Behind the body of a pipe robot sits a piece that carries the cable's junction box, takes the recovery rope and balances the arm in front. x runs backward from the body's end face, z up from the floor.

Requirements:
- Body end wall: flat, 19 to 74 high, with holes for three M6 screws at z 66, 13 either side, and z 56 in the middle. They are put in from inside.
- The hood above z 74 needs 1 mm of free space behind it during fitting.
- Junction box: 36 wide, base at z 92, two M4 screws on the centre line at x 32 and 64. Two 4 mm side plates, flush at 44 wide, take M4 screws at x 40, 53 and 66, z 87.
- Rope eye: M6, on the centre line at z 29.5, pulled backward with 500 N.
- At least 2.5 kg, its centre 60 mm or more behind the face.
- Within x 190 and 50 wide.
- Sewage, knocks; 40 a year.

This piece has to be heavy, corrosion-proof and stiff, so it is a solid block of phosphor bronze, milled from bar. It weighs about 3.0 kg, with its centre 75 mm behind the body. An aluminium block of this size would weigh under 1 kg.

The main beam is 169 long, 44 wide and 38 high. A rib on top, 36 wide, lifts the junction box to z 92, and the side plates lie against it, flush with the beam.

The rope pulls below the screws, so I carry the root down to z 19 with a heel 57 long and 32 wide. The eye screws into its end. Tipping about the top of the joint at z 74, 500 N x 44.5 mm puts about 0.9 kN on the lowest M6, a tenth of what a stainless M6 bears.

A step 1.5 mm deep above z 74 leaves the hood its sliding room. All M6 threads are 12 deep.

The part in FreeCAD (millimetres):

```python
"""Tail. Here x runs backward from the front axle, so the body's end face lies at x = 328; z runs up from the floor."""

import FreeCAD as App
import Part
from FreeCAD import Vector

BOTTOM = 19
SPLIT = 74
REAR = 328
HOOD_SLIDE = 1
TAIL_END, TAIL_Y, TAIL_Z, RIB_Z = 497, 22, (43, 81), 92
HEEL_X, HEEL_Y = 385, 16  # the tail's root is as deep as the housing, and takes the tow eye end on
BOX_X = (343, 412)
BOX_Y = 18
LID_X = (350, 402)
METRIC = {1.6: (0.35, 1.8, 3, 1.5), 2: (0.4, 2.4, 3.8, 1.5), 2.5: (0.45, 2.9, 4.5, 2), 3: (0.5, 3.4, 5.5, 2.5),
          4: (0.7, 4.5, 7, 3), 5: (0.8, 5.5, 8.5, 4), 6: (1, 6.6, 10, 5), 8: (1.25, 9, 13, 6)}
X, Y, Z = Vector(1, 0, 0), Vector(0, 1, 0), Vector(0, 0, 1)


def facing(way, *points):
    """Places, each a point and the way out of the work."""
    return [(Vector(*p), way) for p in points]


def spot(way, *point):
    return facing(way, point)[0]


SIDES = (-1, 1)
TAIL_SCREWS = facing(X * -1, *[(REAR, y, z) for y, z in ((-13, 66), (13, 66), (0, 56))])
CHEEK_HOLES = [(x, 87) for x in (368, 381, 394)]
RIB_SCREWS = [spot(Y * s, x, s * BOX_Y, z) for s in SIDES for x, z in CHEEK_HOLES]
BOX_SCREWS = facing(Z, *[(x, 0, RIB_Z) for x in (360, 392)])
TOW_EYE, TAIL_HOLES = spot(X, HEEL_X, 0, 29.5), facing(Z, *[(x, -17, TAIL_Z[1]) for x in (420, 466)])


def block(x0, x1, y0, y1, z0, z1):
    return Part.makeBox(x1 - x0, y1 - y0, z1 - z0, Vector(x0, y0, z0))


def tapped(places, d, depth):
    """Cutters for blind threads, with the tap drill 2.5 pitches deeper."""
    pitch = METRIC[d][0]
    core, drill = d - pitch, depth + 2.5 * pitch
    cutters = []
    for point, way in places:
        inward = way * -1
        thread = Part.makeCylinder(d / 2, depth, point, inward)
        bore = Part.makeCylinder(core / 2, drill - depth, point + inward * depth, inward)
        tip = Part.makeCone(core / 2, 0, 0.182 * core, point + inward * drill, inward)
        cutters.append(thread.fuse(bore).fuse(tip))
    return cutters


z0, z1 = TAIL_Z
corners = [(-TAIL_Y, z0 + 5), (-TAIL_Y + 5, z0), (TAIL_Y - 5, z0), (TAIL_Y, z0 + 5), (TAIL_Y, z1), (-TAIL_Y, z1)]
section = Part.makePolygon([Vector(REAR, y, z) for y, z in corners + corners[:1]])
tail = Part.Face(section).extrude(X * (TAIL_END - REAR))
tail = tail.fuse(block(BOX_X[0], LID_X[1], -BOX_Y, BOX_Y, z1, RIB_Z))
tail = tail.fuse(block(REAR, HEEL_X, -HEEL_Y, HEEL_Y, BOTTOM, z0)).removeSplitter()
tail = tail.cut(block(REAR, REAR + HOOD_SLIDE + 0.5, -TAIL_Y, TAIL_Y, SPLIT, z1))  # room to set the hood down before it is drawn forward
for cutter in tapped(TAIL_SCREWS + [TOW_EYE], 6, 12) + tapped(RIB_SCREWS + BOX_SCREWS + TAIL_HOLES, 4, 9.2):
    tail = tail.cut(cutter)

result = tail.removeSplitter()
Part.show(result)
```
